- Holds a servo motor in line with the strain-wave reducer of a robot's elbow, so that both can be joined on the bench and fitted as a unit.
- Datum: the motor's face. Pilot Ø50, 2.5 mm high; flange 6 mm thick with four M5 clearance holes on Ø70; shaft shoulder at 4 mm.
- The reducer's wave generator has a Ø26 hub that sits on that shoulder. Its cam begins 9 mm further on and must lie 3 mm inside the reducer's rear face.
- Reducer: flange Ø93 with eight M5 clearance holes on Ø82; rear register Ø50, free for 2.5 mm; filled with grease that must not creep out between the bolted faces.
- Elbow housing: Ø93 H7 seat, 2 mm deep, behind which the motor hangs; eight M5 threads on Ø82 in its floor take the reducer's screws.
- Reducer torque: 107 Nm peak, passed to the housing.
- Make 200 yearly.

The cam's place sets the thickness: 4 + 9 − 3 = 10 mm from motor face to reducer face. The part is then a disc with a register on each side, which is turning work. 6061-T6 keeps it light at the elbow.

A Ø50 bore, 3 mm deep, takes the motor's pilot. On the other side a Ø50 spigot, 2 mm high, enters the reducer and stops short of its gear. The rim, Ø92.96, centres the unit in the housing. A Ø30 bore clears the generator's hub by 2 mm all round.

Four M5 threads take the motor's screws. Eight Ø5.5 holes let the reducer's screws pass to the housing and clamp the stack; each carries 107 / 0.041 / 8 = 330 N by friction. The two sets are turned 22.5° apart to keep metal between them. An O-ring groove of 54 mm inner diameter surrounds the reducer's opening and keeps grease from creeping out between reducer and adapter. Grease also reaches the motor's joint through the Ø30 bore, and there is no groove there: the motor's flange must go on with sealant all round its pilot.

The model, in build123d:

```python
"""J3 motor adapter."""

import math
from typing import NamedTuple
from build123d import *

STOCK = 2  # on cast faces that are machined
LEAD_IN = 0.5
FIT = 0.02  # off the diameter of a pilot
GROOVE = (2.7, 1.55)  # width and depth, for an O-ring of 2
PITCH = {2.5: 0.45, 3: 0.5, 4: 0.7, 5: 0.8, 6: 1, 8: 1.25, 10: 1.5, 16: 2}
CLEARANCE = {2.5: 2.9, 3: 3.4, 4: 4.5, 5: 5.5, 6: 6.6, 8: 9, 10: 11}
HEAD = {2.5: 4.5, 3: 5.5, 4: 7, 5: 8.5, 6: 10, 8: 13, 10: 16}  # ISO 4762
DRILL_POINT = 140


class Side(NamedTuple):
    """A flat face of a piece: its two axes, and the way out of the metal."""

    origin: Vector
    u: Vector
    v: Vector
    out: Vector

    def at(self, u, v, height=0):
        return self.origin + self.u * u + self.v * v + self.out * height

    def raised(self, height):
        return self._replace(origin=self.at(0, 0, height))

    def flipped(self):
        return self._replace(out=-self.out)

    def place(self, u=0, v=0, height=0):
        return Plane(self.at(u, v, height), x_dir=self.u, z_dir=self.out).location

    def seen_from(self, place):
        """The same face in the coordinates of a piece that stands at place."""
        back = place.inverse()
        move = lambda p: (back * Pos(p)).position
        origin = move(self.origin)
        return Side(origin, *(move(self.origin + w) - origin for w in self[1:]))


def side(way, level):
    """The face that looks along way ("+Y"). Points on it are (y, z), (x, z) or (x, y)."""
    axes = [Vector(1, 0, 0), Vector(0, 1, 0), Vector(0, 0, 1)]
    out = axes.pop("XYZ".index(way[1]))
    return Side(out * level, *axes, out if way[0] == "+" else -out)


def polar(r, angle, centre=(0, 0)):
    return centre[0] + r * math.cos(math.radians(angle)), centre[1] + r * math.sin(math.radians(angle))


def ring(d, count, start=0, centre=(0, 0)):
    return [polar(d / 2, start + 360 * k / count, centre) for k in range(count)]


def arcs(corners, inset=0):
    """Centre, radius, first angle and sweep of each corner of an outline that is moved in by inset. A negative radius is a hollow corner."""
    if len(corners) == 1:
        return [(corners[0][:2], corners[0][2] - inset, 0, 360)]
    ways = []
    for (u0, v0, r0), (u1, v1, r1) in zip(corners, corners[1:] + corners[:1]):
        ways.append(math.degrees(math.atan2(v1 - v0, u1 - u0) - math.acos((r0 - r1) / math.hypot(u1 - u0, v1 - v0))))
    found = []
    for (u, v, r), first, last in zip(corners, ways[-1:] + ways, ways):
        sweep = (last - first) % 360 if r > 0 else -((first - last) % 360)
        kept = max(r - inset, min(r, 3)) if r > 0 else r - inset
        centre = polar((r - inset - kept) / math.cos(math.radians(sweep / 2)), first + sweep / 2, (u, v))
        found.append((centre, kept, first, sweep))
    return found


def outline(face, corners, inset=0, height=0):
    rounds = arcs(corners, inset)
    if len(rounds) == 1:
        return Wire.make_circle(rounds[0][1], Plane(face.at(*rounds[0][0], height), x_dir=face.u, z_dir=face.out))
    spots = [[face.at(*polar(r, first + sweep * k / 2, centre), height) for k in range(3)] for centre, r, first, sweep in rounds]
    return Wire([edge for a, b in zip(spots, spots[1:] + spots[:1]) for edge in (Edge.make_three_point_arc(*a), Edge.make_line(a[2], b[0]))])


def lathe(points):
    """The body of revolution about z through (diameter, z)."""
    return Solid.revolve(Face(Wire.make_polygon([(d / 2, 0, z) for d, z in points])), 360, Axis.Z)


class Holes(NamedTuple):
    """Drilled holes. tap: (size, depth); ream: depth of an H7 fit; sink: diameter of a countersink."""

    face: Side
    points: list
    d: float
    depth: float
    tap: tuple = ()
    ream: float = 0
    sink: float = 0

    def solids(self):
        wide, deep = self.tap or (self.d, self.ream)
        core = self.d - 0.2 if self.ream else self.d
        steps = [(self.sink, 0.5), (self.sink, 0), (wide, (wide - self.sink) / 2)] if self.sink else [(wide, 0.5)]
        steps += [(wide, -deep), (core, -deep)] if deep else []
        tip = core / 2 / math.tan(math.radians(DRILL_POINT / 2))
        hole = lathe([(0, 0.5), *steps, (core, -self.depth), (0, -self.depth - tip)])
        return [hole.moved(self.face.place(*p)) for p in self.points]


class Bores(NamedTuple):
    """Flat-bottomed bores, from top over the face down to depth under it. A seat is finished to H7 and has a lead-in at the face."""

    face: Side
    points: list
    d: float
    depth: float
    top: float = STOCK + 1
    seat: bool = False

    def solids(self):
        mouth = [(self.d + 2 * LEAD_IN + 0.2, 0.1), (self.d, -LEAD_IN)] if self.seat else []
        wide = mouth[0][0] if mouth else self.d
        bore = lathe([(0, self.top), (wide, self.top), *mouth, (self.d, -self.depth), (0, -self.depth)])
        return [bore.moved(self.face.place(*p)) for p in self.points]


class Pocket(NamedTuple):
    """A milled pocket or facing cut inside an outline, from top over the face down to depth under it."""

    face: Side
    corners: list
    depth: float = 0
    top: float = STOCK + 1
    island: list = ()

    def solids(self):
        holes = [outline(self.face, self.island, 0, -self.depth)] if self.island else []
        return [Solid.extrude(Face(outline(self.face, self.corners, 0, -self.depth), holes), self.face.out * (self.depth + self.top))]


class Screws(NamedTuple):
    """A set of screws: their heads bear on seat."""

    size: float
    length: float
    seat: Side
    points: list
    kind: str = "ISO4762"

    def places(self, frame=Location()):
        return [frame * self.seat.place(*p) for p in self.points]

    def seen_from(self, place):
        return self._replace(seat=self.seat.seen_from(place))

    def clear(self, through):
        sink = 2.24 * self.size + 0.1 if self.kind == "ISO10642" else 0
        return Holes(self.seat, self.points, CLEARANCE[self.size], through + 0.3, sink=sink)

    def sunk(self, top, d=0):
        return Bores(self.seat, self.points, d or HEAD[self.size] + 1, 0, top)

    def notches(self, corners, top, d):
        """Recesses for the heads, open to the nearest edge of an outline."""
        rim, found = outline(self.seat, corners), []
        for u, v in self.points:
            way = (rim.closest_points(self.seat.at(u, v))[0] - self.seat.at(u, v)).normalized() * d / 2
            found.append(Pocket(self.seat, [(u, v, d / 2), (u + way.dot(self.seat.u), v + way.dot(self.seat.v), d / 2 + 0.5)], 0, top))
        return found

    def tapped(self, grip, through=0):
        """The threads, in a face that lies grip under the heads; through: the wall that they pass."""
        pitch = PITCH[self.size]
        deep = round(through + 2.2 * pitch if through else self.length - grip + 1.6 * pitch, 1)
        return Holes(self.seat.raised(-grip), self.points, self.size - pitch, round(deep + 1.6 * pitch, 1), (self.size, deep))


def machine(cuts):
    """Takes the machined features out of the part that is being built."""
    add([solid for cut in cuts for solid in cut.solids()], mode=Mode.SUBTRACT)


class Motor(NamedTuple):
    watts: int
    frame: float
    corner: float  # across the cut corners
    pilot: float
    circle: float
    screw: float
    shaft: float
    shaft_length: float
    lengths: tuple  # stator, brake, encoder
    brake_d: float
    encoder_d: float
    grams: tuple  # stator, rotor, brake, encoder


class Reducer(NamedTuple):
    """A strain-wave unit with its crossed roller bearing and its oil seal, greased for life."""

    size: int
    flange_d: float
    flange: float
    body_d: float
    body: float
    pilot_d: float
    pilot: float
    output_d: float
    circle: float  # of the flange's screws
    count: int
    screw: float
    inner_circle: float
    inner_count: int
    inner_screw: float
    shaft: float
    grams: tuple  # housing, output, wave generator


MOTOR_300 = Motor(300, 60, 80, 50, 70, 5, 14, 22, (49, 26, 22), 50, 40, (695, 240, 290, 80))
MOTOR_PILOT = 2.5
J3_REDUCER = Reducer(20, 93, 10, 72, 23, 50, 2, 45, 82, 8, 5, 32, 8, 6, 14, (600, 250, 130))
OUTPUT_RISE = 2  # of a cup unit's output over its body
ADAPTER = 10
J3_OUTPUT = side("+Y", 96)
J3_FLANGE = J3_OUTPUT.raised(-OUTPUT_RISE - J3_REDUCER.body)
J3_MOTOR_FACE = J3_FLANGE.raised(-J3_REDUCER.flange - ADAPTER)
J3_FIXED_SCREWS = Screws(5, 30, J3_FLANGE, ring(J3_REDUCER.circle, J3_REDUCER.count, 22.5))


class Turned(NamedTuple):
    """A piece on its own z axis from z = 0: outside and inside are steps, each (diameter, z where it ends); diameter 0 is solid."""

    outside: list
    inside: list = ()
    edge: float = LEAD_IN

    def contour(self, steps, way):
        """The (diameter, z) along the steps, with a chamfer on each edge that stands out; way: 1 outside, -1 inside."""
        free, points, start = -way * 1000, [], 0
        sizes = [free, *(d for d, _ in steps), free]
        for before, (d, end), after in zip(sizes, steps, sizes[2:]):
            first, last = (min(self.edge, abs(d - other) / 4, (end - start) / 3) if d and way * (d - other) > 0 else 0 for other in (before, after))
            points += [(d - 2 * way * first, start), (d, start + first)] if first else [(d, start)]
            points += [(d, end - last), (d - 2 * way * last, end)] if last else [(d, end)]
            start = end
        return points

    def section(self):
        inside = self.contour(self.inside or [(0, self.outside[-1][1])], -1)
        return [(d / 2, z) for d, z in self.contour(self.outside, 1) + inside[::-1]]


def up(z):
    return side("+Z", z)


J3_MOTOR_PLACE = J3_MOTOR_FACE.place()
J3_MOTOR_TURN = 180
J3_O_RING = (54, 2)


def motor_points(motor, turn=0):
    return ring(motor.circle, 4 if motor.frame == 60 else 2, 45 + turn)


def adapter(reducer, motor, o_ring, turn, fixed, place):
    """The steps and cuts of the plate between a motor and its reducer."""
    steps = Turned([(reducer.flange_d - 2 * FIT, ADAPTER), (reducer.pilot_d - FIT, ADAPTER + reducer.pilot)], [(motor.pilot, MOTOR_PILOT + 0.5), (30, ADAPTER + reducer.pilot)])
    groove = Pocket(up(ADAPTER), [(0, 0, o_ring[0] / 2 + GROOVE[0])], GROOVE[1], 0.5, [(0, 0, o_ring[0] / 2)])
    flange = fixed.seen_from(place)
    return steps, [groove, Holes(flange.seat.raised(-reducer.flange), flange.points, CLEARANCE[fixed.size], ADAPTER + 0.3), Screws(5, 0, up(ADAPTER), motor_points(motor, turn)).tapped(0, through=ADAPTER)]


J3_ADAPTER, J3_ADAPTER_CUTS = adapter(J3_REDUCER, MOTOR_300, J3_O_RING, J3_MOTOR_TURN, J3_FIXED_SCREWS, J3_MOTOR_PLACE)


def named(names):
    """A name without a number is the first copy."""
    return [name if name[0] == "@" or name.split("-")[-1].isdigit() else name + "-1" for name in names]


def first(*names):
    return {"put": named(names)}


points = J3_ADAPTER.section()
cuts = J3_ADAPTER_CUTS

with BuildPart() as part:
    with BuildSketch(Plane.XZ):
        Polygon(*points, align=None)
    revolve(axis=Axis.Z)
    if cuts:
        machine(cuts)

result = part.part
```
